Forty thousand of these a year cover lit rocker switches on rack power strips, so that nothing brushes a switch off. A finger flips the cover down, and the lamp must show through it when shut. Measure from the panel face at the switch's centre: x right, y up, z out, mm.

- It turns on a frame's two pips, 3 in diameter, at y -15.8, z 3.5. Their tips are 24.1 apart, bevelled on the side away from the panel to lead the lid on, and the walls that bear them 21.1. These walls reach z 6.5.
- Shut, it rests on the frame at z 1. Outside those walls the frame is cut away to the panel from y -19.3 to -12.6, to let the lid's hinge ends turn.
- A sprung hook, 3 wide at x 8.5, has its tip at y 17.7, z 2.5 to 2.9, with 30 degree ramps. Its rail fills y 18.5 to 20.3 up to z 3.3.
- Open at 100 degrees, it lands on a rail whose outer edge is at y -21.5, z 2.9.
- The rocker's highest corner is at y 12, z 7 when off, and at y -12, z 7 when on; keep 1 clear.
- Room: y ±21.8, z up to 20.
- 20 N of leaning when open; -5 to 40 °C; flame-retardant.

The lamp has to shine through and the cheeks have to flex, which points to frosted V0 polycarbonate, injection moulded. The texture needs 3 degrees of draft, and two side pins form the hinge holes.

Walls are 1.4 mm. The outside is 25 mm wide and arches to z 14, which clears the rocker's corner by 1.4 mm when off and 2.5 mm when on.

The lower end is open, so each cheek can spring out 1.1 mm over its pip. The holes are 3.2 mm, for 0.1 mm of play all round, in cheek ends rounded to 3.2 mm so that they turn clear of the panel. Leaning with 20 N on the tab, 35 mm out, against a stop 5.7 mm from the axis, puts 61 N on each hole: 61 / (3 x 1.1) = 18 MPa of bearing.

A nib stands 1 mm out of the top wall and catches 0.6 mm behind the hook; its 30 degree ramp lifts the hook on opening. The finger tab, 8 mm wide, passes 0.4 mm over the spring rail.

The model, in FreeCAD:

```python
"""Guard lid."""

import math
import FreeCAD as App
import Part
from FreeCAD import Vector

GUARD_W, PLATE, WALL = 25, 1, 1.4
LID_DRAFT = 3
LEAN = math.tan(math.radians(LID_DRAFT))
LID_Y, BULGE, CROWN_R, CROWN_Y, LID_EDGE_R = (-19, 17.3), 14, 25, -1, 2
GRIP_W, GRIP_RISE, GRIP_Z, GRIP_T = 8, 1.4, 3.7, 1.6  # the lid's finger tab
PLAY, KNUCKLE_R, KNUCKLE_GAP = 0.1, 3.2, 0.3  # play all round a pip; the round end of each cheek, and its room
PIVOT_Y, PIVOT_Z = LID_Y[0] + KNUCKLE_R, KNUCKLE_R + KNUCKLE_GAP
PIP_D = 3
NIB_OUT, LAND = 1, 0.4  # the lid's half of the detent
HOOK_X = 8.5
HOOK_W = 3
RAMP = 30  # of nib and hook, to the lid's way: flat enough to lift the spring without twisting its root
RAMP_RUN = 1 / math.tan(math.radians(RAMP))
ARM_Y = LID_Y[1] + NIB_OUT + 0.2
ARM_T = 1.8

TURN = App.Rotation(Vector(1, 1, 1), 120)  # x to y, y to z, z to x


def rod(radius, y, z):
    """A round bar along x, longer than the lid is wide."""
    bar = Part.makeCylinder(radius, 2 * GUARD_W)
    bar.Placement = App.Placement(Vector(-GUARD_W, y, z), TURN)
    return bar


def drafted_box(width, y0, y1, z, height):
    """A box centred on x = 0, its four sides leaning in by the draft."""
    side, lean = width / 2, height * LEAN
    box = Part.makeWedge(
        y0, z, -side, -side + lean, y0 + lean,
        y1, z + height, side, side - lean, y1 - lean,
    )
    box.Placement = App.Placement(Vector(0, 0, 0), TURN)
    return box


def dome(inset, bottom):
    """The lid's outside, or the room in it."""
    top = LID_Y[1] - inset
    crown = rod(CROWN_R - inset, CROWN_Y, BULGE - CROWN_R)
    body = drafted_box(GUARD_W - 2 * inset, bottom, top, PLATE, BULGE).common(crown)
    # all edges but those of the rim and the lower end
    edges = [
        e for e in body.Edges
        if e.CenterOfMass.z > PLATE + 0.1 and e.CenterOfMass.y > bottom + 1
    ]
    return body.makeFillet(LID_EDGE_R - inset, edges)


def knuckles():
    """The round ends of the lid's cheeks."""
    rounding = rod(KNUCKLE_R, PIVOT_Y, PIVOT_Z)
    points = [
        Vector(GUARD_W / 2 - inset - (z - PLATE) * LEAN, PIVOT_Y - KNUCKLE_R - 1, z)
        for inset, z in ((0, 0), (0, BULGE), (WALL, BULGE), (WALL, 0))
    ]
    cheek = Part.Face(Part.makePolygon(points + points[:1])).extrude(
        Vector(0, 2 * (KNUCKLE_R + 1), 0)
    )
    return cheek.fuse(cheek.mirror(Vector(0, 0, 0), Vector(1, 0, 0))).common(rounding)


def grip():
    side, shoulder, root = GRIP_W / 2, ARM_Y + ARM_T, LID_Y[1] - WALL
    radius = (side**2 + GRIP_RISE**2) / (2 * GRIP_RISE)
    end = Part.makeCone(
        radius, radius - GRIP_T * LEAN, GRIP_T,
        Vector(0, shoulder + GRIP_RISE - radius, GRIP_Z),
    )
    return drafted_box(GRIP_W, root, shoulder + 2 * GRIP_RISE, GRIP_Z, GRIP_T).common(end)


top = LID_Y[1]

# under the tab the wall stands square, to leave the core
square = Part.makeBox(
    GRIP_W + 1, WALL / 2, GRIP_Z - PLATE,
    Vector(-(GRIP_W + 1) / 2, top - WALL / 2, PLATE),
)

# nib, with a ramp for opening
nib_x = HOOK_X - HOOK_W / 2
nib = Part.Face(Part.makePolygon([
    Vector(nib_x, top - 0.3, PLATE),
    Vector(nib_x, top + NIB_OUT, PLATE),
    Vector(nib_x, top + NIB_OUT, PLATE + LAND),
    Vector(nib_x, top - 0.3, PLATE + LAND + (NIB_OUT + 0.3) * RAMP_RUN),
    Vector(nib_x, top - 0.3, PLATE),
])).extrude(Vector(HOOK_W, 0, 0))

# pivot holes
pivot = rod(PIP_D / 2 + PLAY, PIVOT_Y, PIVOT_Z)

lid = dome(0, PIVOT_Y)  # its lower end meets the stop
lid = lid.fuse(grip()).fuse(square).fuse(nib)
lid = lid.cut(dome(WALL, LID_Y[0]))  # open at the bottom, so that the cheeks can spring over the pips
lid = lid.fuse(knuckles()).cut(pivot).removeSplitter()

result = lid
Part.show(result)
```
